A satellite module must face straight up while its quadcopter cruises 27 degrees nose down. It rides behind the tail, where it gets knocked.

- The module is 22 x 22 x 6.5 mm and weighs 8 g. A six-wire loom leaves it toward the craft. It is stuck to its holder with adhesive tape, and peels off for repairs.
- It is carried by a tail block with flat, upright sides 22.6 mm apart. Each side has two pilot holes for 2.2 mm tapping screws. The lower hole is the datum; the other is 2.3 mm behind it and 7 above.
- Below the datum by 4 mm lies the top of a box, 27 wide, that runs 16 mm behind it. The holder may rest on it, but reach no lower there.
- Ahead of the datum by 3.4 mm each flat side ends at an upright round sleeve, which stands out 2.6 mm. The holder may touch it, but reach no further forward.
- The angle must not slip in flight or after a bump.
- The load at 8 g is below 1 N; knocks are worse.
- Outdoors, 2,000 a year.

Knocks matter more than flight loads here, so the holder should bend and return. It is injection moulded in TPU, as one piece: a tray on two cheeks.

The tray slopes 27 degrees with the craft level, higher toward the craft, so it is level in cruise. Its pocket is 22.3 mm square, which gives the module 0.15 mm a side. The rim is 6.5 mm high, level with the module's top, and the floor is 1.5 mm thick. The wall toward the craft has an 8 mm gap for the loom. The tray passes 2 mm above the box, and the cheeks' lower edges rest along its top.

The cheeks are 2.7 mm thick and straddle the block. Each has two 2.5 mm holes: a single screw would be a pivot, while two, 7.4 mm apart, fix the angle. A window in each cheek saves material.

The room between the cheeks widens by 0.6 degrees up and down from the tray's underside, so the mould can open. The cheeks' holes and windows lie across that pull, and are formed by a slide on each side, which draws back first.

CAD program (CadQuery, mm):

```python
"""GPS holder. A tray that lies level in forward flight, on two cheeks.

Drawn with the tray flat: the origin is the middle of its underside, with x toward the craft and z up.
The datum, the lower screw hole, is then at x = 26.8, z = -5.8.
GPS_AT and GPS_SCREWS are places in the level craft's own axes, x forward and z up, where the datum is at x = -68, z = 21.
"""

import math

import cadquery as cq

TAIL_W = 22.6
GPS_AT, GPS_SLOPE, GPS_SIDE, GPS_H, GPS_FLOOR, GPS_L, GPS_W = (-94.5, 0, 14), 27, 22, 6.5, 1.5, 25.5, 28
GPS_SCREWS = [(-68, 21), (-70.3, 28)]
GPS_CHEEK = [(27.2, -10.5), (30.8, -5.6), (31, 3), (26.5, 7.2), (11.5, 7.6), (11.5, 0), (13.3, -3.4)]
GPS_WINDOW = [(24.6, -2.4), (24.9, 4.7), (16.6, 5), (14.8, -0.8), (21.6, -4.9)]


def shape(points, radius):
    """A face through the points, with its corners rounded."""
    return cq.Sketch().polygon(points + points[:1]).vertices().fillet(radius)


def side(y):
    """The upright plane at y, with x forward and z up; its normal points to the right."""
    return cq.Workplane("XZ", origin=(0, y, 0))


GPS_PLACE = cq.Location(GPS_AT, (0, -GPS_SLOPE, 0))


def gps_screws():
    """The cheeks' screws, seen from the tray."""
    places = [(GPS_PLACE.inverse * cq.Location((x, 0, z))).toTuple()[0] for x, z in GPS_SCREWS]
    return [(at[0], at[2]) for at in places]


def gps_gap():
    """The room between the cheeks, which widens up and down from the tray's floor."""
    widening = 2 * 12 * math.tan(math.radians(0.6))
    return (
        cq.Workplane("XY", origin=(GPS_L / 2 + 15, 0, 0))
        .rect(30, TAIL_W)
        .workplane(offset=12)
        .rect(30 + widening, TAIL_W + widening)
        .loft(ruled=True)
        .mirror("XY", union=True)
    )


tray = (
    cq.Workplane("XY")
    .placeSketch(cq.Sketch().rect(GPS_L, GPS_W).vertices().fillet(1))
    .extrude(GPS_FLOOR + GPS_H, taper=0.6)
)

cheek_t = (GPS_W - TAIL_W) / 2
cheek = (
    side(GPS_W / 2)
    .placeSketch(shape(GPS_CHEEK, 1))
    .extrude(cheek_t)
    .cut(side(GPS_W / 2).placeSketch(shape(GPS_WINDOW, 1)).extrude(cheek_t))
    .cut(side(GPS_W / 2).pushPoints(gps_screws()).circle(1.25).extrude(cheek_t))
)

pocket = (
    cq.Workplane("XY", origin=(0, 0, GPS_FLOOR))
    .placeSketch(
        cq.Sketch()
        .rect(GPS_SIDE + 0.3, GPS_SIDE + 0.3)
        .vertices()
        .fillet(0.4)
        .reset()
        .push([(GPS_SIDE / 2, 0)])
        .rect(8, 8)  # way for the loom
        .reset()
        .clean()
    )
    .extrude(GPS_H + 1, taper=-0.6)
)

result = (
    tray.union(cheek)
    .union(cheek.mirror("XZ"))
    .cut(gps_gap())
    .cut(pocket)
)
```
